- Needed: 20,000 a year, one for each end of a motor's stator
- Job: keep the wire off the stack's edges, guide it while it is wound, and carry a connection board
- Datum: the stack's end face and the motor's axis
- Stack: twelve teeth 8.2 mm wide, from radius 30 to 44.5 mm, every 30° from 0°; 2.5 mm holes on a 91 mm circle at 60, 180 and 300°
- Slot liners: 0.5 mm thick, against the sides of the teeth, and 2.5 mm out of the stack at each end
- Coils: 0.56 mm wire between radii 32.8 and 43.6 mm, up to 9 mm above the stack
- Board: 94 mm across, 1.6 mm thick, its face 14 mm above the stack; three notches 5.4 mm wide, in to radius 45.1 mm, at 60, 180 and 300°
- Leads pass outside radius 47 mm
- Winding up to 155 °C, soldering close by; later buried in resin

Heat from winding and soldering rules out common plastics. Glass-filled PPS stands both, and moulding forms all the guides in one shot.

Each tooth gets a saddle 3 mm thick with 1 mm rounded edges, so the wire does not bend over a steel corner. The saddle is as wide as the tooth; the slot liners stand up beside it and cover the tooth's edges. An inner and an outer post, 5.8 mm wide, hold the turns between them. They rise to 9 mm, level with the coil heads.

A ring joins the saddles. It is 94 mm across at its foot, which leaves the leads' way free, and 14 mm high, so the board lies 5 mm above the coils. Three tabs, 2.5 mm high, enter the board's notches and clock it.

Three pegs, 2.2 mm at the root, enter the stack's holes and hold the insulator in line before the first coil is wound. The ring has 0.6° of draft and the posts 1°, so the mould opens straight along the axis.

The part in CadQuery (millimetres):

```python
"""End insulator. Origin: the face that lies on the stack. A saddle and two posts for each coil, and a ring that carries the board."""

import math
import cadquery as cq

ROOT_R = 0.6
STATOR_BORE, SLOTS = 60, 12
TOOTH_W = 8.2
PEG_CIRCLE = 91
PEG_D = 2.2
PEG_ANGLES = (60, 180, 300)
SADDLE_T, SADDLE_R, RING_BORE, RING_D, RING_H, RING_DRAFT = 3, 1, 90.4, 94, 14, 0.6
POST_T, POST_W, POST_H, TAB_T, TAB_W, TAB_H, PEG_L = 2, 5.8, 9, 1.2, 4, 2.5, 2.5
COIL_INNER = 32.8
COIL_OUTER = 43.6


def slope(angle):
    return math.tan(math.radians(angle))


def post(thickness, x):
    """A tapered post with rounded corners, centred at x and rooted in the saddle."""
    section = cq.Sketch().rect(thickness, POST_W).vertices().fillet(ROOT_R)
    return cq.Workplane("XY", origin=(x, 0, 1)).placeSketch(section).extrude(POST_H - 1, taper=1)


def is_saddle_root(edge):
    """True for the edges where a saddle meets the bore of the ring."""
    center = edge.Center()
    return 0.1 < center.z < SADDLE_T + 0.1 and math.hypot(center.x, center.y) > RING_BORE / 2 - 1


draft = RING_H * slope(RING_DRAFT)
ring = (
    cq.Workplane("XZ")
    .polyline([(RING_BORE / 2, 0), (RING_D / 2, 0), (RING_D / 2 - draft, RING_H), (RING_BORE / 2 + draft, RING_H)])
    .close()
    .revolve(360, (0, 0, 0), (0, 1, 0))
)

tooth = (
    cq.Workplane("XY", origin=(STATOR_BORE / 2 + 0.5, 0, 0))
    .box((RING_BORE - STATOR_BORE) / 2 + 0.3, TOOTH_W, SADDLE_T, centered=(False, True, False))
    .edges("|X and >Z")
    .fillet(SADDLE_R)
    .union(post(POST_T, COIL_INNER - POST_T / 2 - 0.1))
)
teeth = cq.Workplane("XY").polarArray(0, 0, 360, SLOTS).eachpoint(tooth.val())
insulator = ring.union(teeth).edges().filter(is_saddle_root).fillet(ROOT_R)

outer_t = (RING_BORE + RING_D) / 4 - COIL_OUTER
outer_post = post(outer_t, COIL_OUTER + 0.1 + outer_t / 2)
outer_posts = cq.Workplane("XY").polarArray(0, 0, 360, SLOTS).eachpoint(outer_post.val())

peg = cq.Solid.makeCone(PEG_D / 2 - 0.1, PEG_D / 2, PEG_L, cq.Vector(0, 0, -PEG_L))
pegs = cq.Workplane("XY").polarArray(PEG_CIRCLE / 2, PEG_ANGLES[0], 360, len(PEG_ANGLES)).eachpoint(peg)

tabs = (
    cq.Workplane("XY", origin=(0, 0, RING_H))
    .polarArray((RING_BORE + RING_D) / 4 - 0.05, PEG_ANGLES[0], 360, len(PEG_ANGLES))
    .rect(TAB_T, TAB_W)
    .extrude(TAB_H, taper=1)
)

result = insulator.union(outer_posts).union(pegs).union(tabs)
```
